- Job: the rear half of the rim round a 6.8 kg indoor robot's base. It takes knocks when the robot backs into things at 0.3 m/s, about 0.3 J.
- Datum: the base's centre on the floor; x across, y toward the rim's middle.
- Outline: 340 mm across, sides of radius 330, corners of radius 115. The rim fills 11 to 35 mm above the floor.
- Chassis: its wall ends at 32.5 mm high, about 10 mm inside the outline, and carries the rim. Four posts rise through the rim at (±58, 144) and (±146, 28), 6.85 mm thick at 32.5 mm.
- A chassis lip 2.7 mm inside the outline, 14 to 16.5 mm high, backs the rim for 90 mm either side of its middle.
- Collars of 11 mm round the posts press down at 35 mm.
- The front half of the rim can move to 1.5 mm past the centre line.
- 3,000 a year.

The rim is seen, gets knocked and follows a curved outline, so I mould it in ABS with a 2.5 mm wall. It is drawn upward, with 2 degrees of draft on the outside and a 4 mm round on the top edge.

A top flange reaches 12 mm in and rests on the chassis wall. Tabs reach further in to the four posts, and the collars clamp them there.

The end posts are 292 mm apart, and I allow ±0.4 mm of scatter between the two mouldings over that length. Four close holes would leave almost no room for that. The middle pair therefore locates the rim with 7.3 mm holes, 0.45 mm larger than the posts. The end pair gets slots 7.3 wide and 8 long across the base, with 1.15 mm of room.

The ends stop 2.5 mm short of the centre line, so the front half still clears them by 1 mm when pushed right back.

The part in FreeCAD (millimetres):

```python
"""Rear rim, drawn half a turn round from the brief's datum: its middle lies toward -y. z = 0 is the floor."""

import math
import FreeCAD as App
import Part
from FreeCAD import Vector

WALL = 2.5
DRAFT = 1
BOSS = 6.5
PLAN = (170, 115, 330)  # rim from above: half width, corner radius, side radius
RIM_LOW, RIM_TOP, RIM_ROUND, RIM_DRAFT = 11, 35, 4, 2
RIM_POSTS = ((58, -144), (146, -28))
RIM_HOLE, RIM_SLOT = BOSS + 0.8, BOSS + 1.5  # in the rear rim: width of holes and slots, length of the slots
RIM_GAP = 5
RIM_INNER = 12
SIDES = (1, -1)


def pair(*places):
    """The places, and their mirror images across x = 0."""
    return [(s * x, y) for s in SIDES for x, y in places]


def lean(height, angle=DRAFT):
    return abs(height) * math.tan(math.radians(angle))


def both(*outlines):
    return [(s * x0, s * x1, y0, y1) for s in SIDES for x0, x1, y0, y1 in outlines]


def patch(x0, x1, y0, y1, r):
    """A plate in the top flange, with rounded corners."""
    box = Part.makeBox(abs(x1 - x0), abs(y1 - y0), WALL, Vector(min(x0, x1), min(y0, y1), RIM_TOP - WALL))
    return box.makeFillet(r, [e for e in box.Edges if e.BoundBox.ZLength > WALL / 2])


def rounding(radius, depth):
    """Start, middle and end of the round between the drafted side and the top, at a depth into the wall."""
    r = RIM_ROUND - depth
    z = RIM_TOP - depth - r
    x = radius - depth - lean(z - RIM_LOW, RIM_DRAFT) - r / math.cos(math.radians(RIM_DRAFT))
    angles = [math.radians(a) for a in (RIM_DRAFT, (RIM_DRAFT + 90) / 2, 90)]
    return [Vector(x + r * math.cos(a), 0, z + r * math.sin(a)) for a in angles]


def section(radius):
    """The rim's wall and top flange, cut through an arc of this radius about the z axis."""
    outer = rounding(radius, 0)
    inner = rounding(radius, WALL)
    flange = radius - RIM_INNER
    edges = [
        Part.LineSegment(Vector(radius, 0, RIM_LOW), outer[0]).toShape(),
        Part.Arc(*outer).toShape(),
        Part.makePolygon([outer[2], Vector(flange, 0, RIM_TOP), Vector(flange, 0, RIM_TOP - WALL), inner[2]]).Edges,
        Part.Arc(inner[2], inner[1], inner[0]).toShape(),
        Part.makePolygon([inner[0], Vector(radius - WALL, 0, RIM_LOW), Vector(radius, 0, RIM_LOW)]).Edges,
    ]
    flat = []
    for item in edges:
        flat.extend(item if isinstance(item, list) else [item])
    return Part.Face(Part.Wire(flat))


def sector(x, y, radius, start, sweep):
    """The stretch of rim along one arc of the plan."""
    solid = section(radius).revolve(Vector(0, 0, 0), Vector(0, 0, 1), sweep)
    solid = solid.rotated(Vector(0, 0, 0), Vector(0, 0, 1), start)
    return solid.translated(Vector(x, y, 0))


def rim_half(tabs):
    """One half of the black rim, its middle toward -y, with tabs that reach in from its top flange."""
    half, corner, side = PLAN
    back = side - half
    centre = (math.sqrt(2 * (side - corner) ** 2 - back ** 2) - back) / 2
    meet = math.degrees(math.atan2(centre, centre + back))
    sectors = [
        sector(-back, 0, side, -meet, meet),
        sector(centre, -centre, corner, meet - 90, 90 - 2 * meet),
        sector(0, back, side, -90 - meet, 2 * meet),
        sector(-centre, -centre, corner, 180 + meet, 90 - 2 * meet),
        sector(back, 0, side, 180, meet),
    ]
    body = sectors[0].multiFuse(sectors[1:]).removeSplitter()
    body = body.multiFuse([patch(*tab, 2) for tab in both(*tabs)]).removeSplitter()

    edge = -RIM_GAP / 2
    gap = Part.Face(Part.makePolygon([
        Vector(-200, edge, RIM_LOW),
        Vector(-200, 200, RIM_LOW),
        Vector(-200, 200, RIM_TOP),
        Vector(-200, edge - lean(RIM_TOP - RIM_LOW), RIM_TOP),
        Vector(-200, edge, RIM_LOW),
    ])).extrude(Vector(400, 0, 0))
    return body.cut(gap)


def slot(x, y, z, length, width, height):
    """A slot along x, centred on x, y."""
    r = width / 2
    c = length / 2 - r
    outline = Part.Wire([
        Part.LineSegment(Vector(x - c, y - r, z), Vector(x + c, y - r, z)).toShape(),
        Part.Arc(Vector(x + c, y - r, z), Vector(x + c + r, y, z), Vector(x + c, y + r, z)).toShape(),
        Part.LineSegment(Vector(x + c, y + r, z), Vector(x - c, y + r, z)).toShape(),
        Part.Arc(Vector(x - c, y + r, z), Vector(x - c - r, y, z), Vector(x - c, y - r, z)).toShape(),
    ])
    return Part.Face(outline).extrude(Vector(0, 0, height))


# the tabs' outer ends lie within the top flange
RIM_TABS = [(x - 8, x + 8, y - 13, y + 8) if abs(y) > x else (x - 8, x + 15, y - 12, y + 9) for x, y in RIM_POSTS]

under, (middle, end) = RIM_TOP - WALL, RIM_POSTS
rim = rim_half(RIM_TABS)
for x, y in pair(middle):  # these locate it on the chassis' posts
    rim = rim.cut(Part.makeCylinder(RIM_HOLE / 2, WALL, Vector(x, y, under)))
for x, y in pair(end):  # these take up the shrinkage across the base
    rim = rim.cut(slot(x, y, under, RIM_SLOT, RIM_HOLE, WALL))

result = rim.removeSplitter()
Part.show(result)
```
